This part carries a small robot arm's turntable at the front of a wheeled base, and closes the frame there. Five are needed a year, for dry rooms.

Datum: the turntable's axis, x to the rear.

- Below it are a cross beam, 20 mm wide and centred at x = -57, and two side rails, 20 mm wide, centred at y = ±90 and running from x = -47 to 68. All have slots for M5 nuts on their centre lines. Posts stand behind x = 68. A 20 x 20 mm corner bracket fills each corner between beam and rail, 1.5 mm below their tops.
- On top sits a 120 mm slewing ring with M4 threads on a 54 mm radius, at 60, 120, 240 and 300°.
- Underneath hangs the gearmotor, with M4 threads at x = -13 and 27, y = ±14, and an 8 mm shaft on the axis.
- Loads: 25 N down, 3.6 N m of tilt from the arm, and 7 N m of peak drive torque.
- Leads must be tied down close beside the ring.

Everything here lies on one plane, so a flat laser-cut plate does it: 3 mm 5052, 130 x 196 mm. It stops 5 mm short of the posts.

The gearmotor screws straight to the plate. Its four holes lie 24.4 mm from the middle of their pattern, so the peak torque puts 7 / (4 x 0.0244) = 72 N on each M4 screw. That needs no separate bracket. The ring bridges 120 of the 160 mm between the rails, and so stiffens the sheet where the arm tilts it.

The holes for ring and motor are 4.5 mm, which leaves room to centre the ring on the shaft before the screws are tightened. The shaft passes through a 10 mm hole. Six 5.5 mm holes reach the slots, four over the rails and two over the front beam. Four tie slots, 16 x 3.5 mm, lie just outside the ring and serve the leads. There are none near the front corners: the rails, and the corner brackets 1.5 mm under the plate, would close them from below, so no tie could pass.

The part in CadQuery (millimetres):

```python
"""Low deck. The origin is the middle of the wheeled base, at the plate's underside; the turntable's axis stands at x = -143."""

from math import cos, radians, sin
import cadquery as cq

SHEET = 3  # the plate's thickness
CLEAR = {3: 3.4, 4: 4.5, 5: 5.5}  # clearance holes, by thread
BAR = 20
LENGTH, WIDTH = 420, 200
END_X, SIDE_Y = (LENGTH - BAR) / 2, (WIDTH - BAR) / 2  # centre lines of the front beam (at -END_X) and of the side rails
DECK_Y = 98
LOW_DECK = (-210, -80, -DECK_Y, DECK_Y)
LOW_DECK_SCREWS = [(x, s * y) for x, y in ((-154, SIDE_Y), (-125, SIDE_Y), (-END_X, 42)) for s in (-1, 1)]
TIE_SLOT, TIE_SLOT_X, TIE_SLOT_Y = (16, 3.5), (-16, 13), 69  # beside the ring, clear of the rails and corner brackets
MIDDLE_SHAFT = 8  # type 5840
MIDDLE_HOLES = [(x, y) for x in (13, -27) for y in (-14, 14)]
SHORT_X = -143
RING_OUTER_R = 54
RING_ANGLES = (60, 120, 240, 300)


def polar(r, angle):
    return r * cos(radians(angle)), r * sin(radians(angle))


RING_OUTER_HOLES = [polar(RING_OUTER_R, a) for a in RING_ANGLES]
drive_holes = [(-x, y) for x, y in MIDDLE_HOLES]
tie_slots = [(x, s * TIE_SLOT_Y) for x in TIE_SLOT_X for s in (-1, 1)]

x0, x1, y0, y1 = LOW_DECK
result = (
    cq.Workplane("XY")
    .center((x0 + x1) / 2, (y0 + y1) / 2)
    .rect(x1 - x0, y1 - y0)
    .extrude(SHEET)
    .edges("|Z")
    .fillet(1.5)
    .faces(">Z")
    .workplane(origin=(0, 0, SHEET))
    .pushPoints(LOW_DECK_SCREWS)
    .hole(CLEAR[5])
    # about the turntable's axis
    .faces(">Z")
    .workplane(origin=(SHORT_X, 0, SHEET))
    .pushPoints(RING_OUTER_HOLES + drive_holes)
    .hole(CLEAR[4])
    .pushPoints([(0, 0)])
    .hole(MIDDLE_SHAFT + 2)
    .pushPoints(tie_slots)
    .slot2D(*TIE_SLOT, angle=90)
    .cutThruAll()
)
```
